Paint slurry flows through seven tubes in an upright cooler, with water around them. At each end one piece holds the tubes, closes the water space and takes a removable head.

- Tubes: 24 mm outside, 1.5 mm wall; one in the centre, six on a 68 mm circle. They end flush with the outer face.
- Water shell: 114 mm outside, 2 mm wall, butts against the inner face.
- Head: joined by a standard 130 mm hinged ferrule clamp with 20° flanks. Its gasket has a 3 mm bead on a 122 mm circle.
- 4 bar on either side, up to 80 °C.
- Slurry and water must never mix.
- The head comes off for cleaning, and the outer face is then brushed.
- 120 a year, two per cooler.

I make the sheet and the clamp flange in one piece, so there is no extra joint between slurry and water. The body is 114 mm across to match the shell, and the rim grows to 130 mm with a 20° flank for the clamp. A half-round groove in the outer face takes the gasket's bead.

At 16 mm thick, the piece has room for the clamp flange and still leaves a plain length of 10 mm for the shell's weld. The seven holes are 24.25 mm, close enough to weld the tubes in all round. Between neighbouring holes there is 9.75 mm of metal, so each tube gets its own weld.

The material is 304, like the tubes, which suits TIG welding and washing. A slug of bar is turned and grooved, then drilled. The outer face is polished so that paint brushes off.

The part in FreeCAD (millimetres):

```python
"""Tube sheet."""

from math import cos, radians, sin, tan

import FreeCAD as App
import Part
from FreeCAD import Vector


def ring(count, d, start=0):
    return [(d / 2 * cos(a), d / 2 * sin(a)) for a in (radians(start + 360 * k / count) for k in range(count))]


TUBE_PLAY = 0.25
BIG_FERRULE = 130
FERRULE_RIM = 2.85
FERRULE_TAPER = 20
BEAD_RING, BEAD_D = 122, 3  # the 130 ferrule's groove for the gasket's bead
COOLER_D = 114
SHEET_T = 16
COOLER_TUBES = [(0, 0), *ring(6, 68, 30)]
COOLER_TUBE = (24, 1.5)


def taper(d, radius):
    """Thickness of a ferrule's flange at a radius."""
    return FERRULE_RIM + (d / 2 - radius) * tan(radians(FERRULE_TAPER))


def big_ferrule(length):
    """Its sealing face is z = 0."""
    groove_in = Vector((BEAD_RING - BEAD_D) / 2, 0, 0)
    groove_top = Vector(BEAD_RING / 2, 0, BEAD_D / 2)
    groove_out = Vector((BEAD_RING + BEAD_D) / 2, 0, 0)
    outline = Part.makePolygon([
        groove_out,
        Vector(BIG_FERRULE / 2, 0, 0),
        Vector(BIG_FERRULE / 2, 0, FERRULE_RIM),
        Vector(COOLER_D / 2, 0, taper(BIG_FERRULE, COOLER_D / 2)),
        Vector(COOLER_D / 2, 0, length),
        Vector(0, 0, length),
        Vector(0, 0, 0),
        groove_in,
    ])
    groove = Part.Arc(groove_in, groove_top, groove_out).toShape()
    profile = Part.Face(Part.Wire(outline.Edges + [groove]))
    return profile.revolve(Vector(0, 0, 0), Vector(0, 0, 1), 360)


tube_holes = [
    Part.makeCylinder((COOLER_TUBE[0] + TUBE_PLAY) / 2, SHEET_T, Vector(x, y, 0))
    for x, y in COOLER_TUBES
]

result = big_ferrule(SHEET_T).cut(Part.makeCompound(tube_holes))
Part.show(result)
```
